On a travelling leg of a coil lifter, a small electrical box joins two cables. It must sit beside the leg's edge, within the leg's thickness, where it is sheltered.

1. The leg is an 80 mm plate. One M16 thread in its broad face is the datum, 45 mm from the edge.
2. The box is 56 × 56 × 50 mm and weighs 220 g. Its centre lies 80 mm from the datum, beyond that edge, and its back is level with the leg's broad face.
3. Two M5 screws pass through the box from its front, 98 mm out and 20 below the datum, and 62 mm out and 20 above.
4. The leg moves at 53 mm/s and stops abruptly. The air is dusty.
5. We need 50 a year.

The box's back is level with the leg's face, so a flat plate laid on that face can carry it with no bend. It is laser-cut from 5 mm S235, 135 × 64 with 8 mm corners. That leaves 4 mm above and below the box and 2 mm beyond it.

One 17.5 mm hole takes the M16 bolt. The box pulls on it with 0.22 × 9.81 × 0.08 = 0.17 N m, and the plate's own 0.33 kg, centred 44 mm out, adds 0.33 × 9.81 × 0.044 = 0.14 N m. That is only 0.31 N m in all, so the bolt's grip alone keeps the plate from turning. The plate runs 25 mm past the bolt to give its head a full seat.

The two M5 threads are cut straight into the plate. At 5 mm they are as long as the screw is thick, enough for so light a box, and no loose nuts are needed behind it.

The part in CadQuery (millimetres):

```python
"""Junction bracket."""

import cadquery as cq

BRACKET_L = 135
BRACKET_H = 64
BRACKET_T = 5
BRACKET_END = 25
JUNCTION_SCREWS = [(-98, -20), (-62, 20)]
CLEAR = {4: 4.5, 5: 5.5, 6: 6.6, 8: 9, 10: 11, 12: 13.5, 16: 17.5, 20: 22}

bracket = (
    cq.Workplane("XY")
    .center(BRACKET_END - BRACKET_L / 2, 0)
    .rect(BRACKET_L, BRACKET_H)
    .extrude(BRACKET_T)
    .edges("|Z")
    .fillet(8)
)
bracket = bracket.cut(cq.Workplane("XY").circle(CLEAR[16] / 2).extrude(BRACKET_T))
bracket = bracket.cut(
    cq.Workplane("XY").pushPoints(JUNCTION_SCREWS).circle(5 / 2).extrude(BRACKET_T)
)

result = bracket
```
